Under the removable flask platform of an incubator shaker, a plate links three crank pins and swirls with them. Datum: centre of the plate's top face.

- Three bearing cups at radius 110 mm, at -90, 30 and 150 degrees. Each has a 44 mm neck going down through the plate and an 80 mm flange on top. Three M5 screws on a 57 mm circle, at 90, 210 and 330 degrees, hold it; their 6.5 mm holes let it shift 0.75 mm.
- Two platform rails, 25.4 mm wide and 440 long, lie on top along x at y ±213.1. M6 screws come down through them at x ±208.
- Load on the rails: 24.5 kg, so 120 N each. Sideways acceleration is 26 m/s².
- Room: 13 mm below the top face, above the cranks; 262 mm to each side.
- 4 to 80 °C, wet, wiped with ethanol.
- 600 a year.

Everything that swirls has to be balanced, so this plate should be light and still flat. In 7.94 mm 6061-T6 it weighs 4.2 kg. The same plate in steel would weigh 8 kg more and add 8 × 26 = 210 N of shaking force.

It is 450 mm square, to reach under both rails. The rear rail lies 158 mm behind the nearest pins. The pins' bearings let the plate tilt, so it bends as a beam that overhangs its supports, 165 mm apart from front to rear. The rear rail's load bends it there by 120 × 158² × (165 + 158) / (3 × 69,000 × 18,800) = 0.25 mm. The front rail's, 103 mm ahead of its pin, adds 120 × 103 × 165 × 158 / (6 × 69,000 × 18,800) = 0.04 mm, which makes 0.29 mm.

The thickness also gives ten turns of M5 thread and eight of M6, so cups and rails need no nuts underneath, where nobody could hold them.

The three cup holes are 45.6 mm, 0.8 mm clear all round the necks. That is a little more than the screws' play, so the cups can use all of it to centre themselves on their pins.

The outline and holes are laser-cut, then the threads are drilled and tapped. The corners have an 8 mm radius.

CAD program (build123d, mm):

```python
"""Carrier."""

import math
from build123d import *

BOTH = (-1, 1)
THROW, CENTRE_Y, TRIANGLE = 9.5, 298, 110
SHAFT_ANGLES = (-90, 30, 150)
SHAFTS = [(TRIANGLE * math.cos(math.radians(a)), CENTRE_Y + TRIANGLE * math.sin(math.radians(a))) for a in SHAFT_ANGLES]
PINS = [(x, y - THROW) for x, y in SHAFTS]
BRIDGE_Z = 268
PIN_BEARING = (15, 35, 11, 21.4)
HOUSING_Z = (-16, 65)
SHAFT_Z = BRIDGE_Z + HOUSING_Z[1]  # the shaft's shoulder
PIN_SEAT = (20, 13)
CUP_Z = SHAFT_Z + PIN_SEAT[1]
CUP_D = 44
CUP_LIP = (28, 2)
CUP_PCD = 57
CUP_FLOAT = 1.6
CUP_H = PIN_BEARING[2] + CUP_LIP[1]
CUP_NECK = 6.5
CARRIER, CARRIER_T, CARRIER_Z = 450, 7.94, CUP_Z + CUP_NECK
PLATFORM = 457
PLATFORM_T = 2.66
RAIL = (25.4, 19.05)
RAIL_Y = PLATFORM / 2 - PLATFORM_T
CUP_HOLES = [Rot(0, 0, a) * Pos(CUP_PCD / 2, 0, CUP_H) for a in (90, 210, 330)]
CUP_SCREWS = [Pos(*pin, CUP_Z) * hole for pin in PINS for hole in CUP_HOLES]
CORNER_HOLES = [Pos(x * 208, y * (RAIL_Y - RAIL[0] / 2)) for y in BOTH for x in BOTH]


def holes(places, d, reach=10):
    """In the piece that is being built: a round hole at each place."""
    with Locations(*places):
        Cylinder(d / 2, 2 * reach, mode=Mode.SUBTRACT)


here = Pos(0, THROW - CENTRE_Y, -CARRIER_Z)
with BuildPart() as carrier:
    with BuildSketch():
        RectangleRounded(CARRIER, CARRIER, 8)
    extrude(amount=-CARRIER_T)
    holes([here * Pos(*pin, CARRIER_Z) for pin in PINS], CUP_D + CUP_FLOAT)
    holes([here * screw for screw in CUP_SCREWS], 5, 20)
    holes(CORNER_HOLES, 6)

result = carrier.part
```
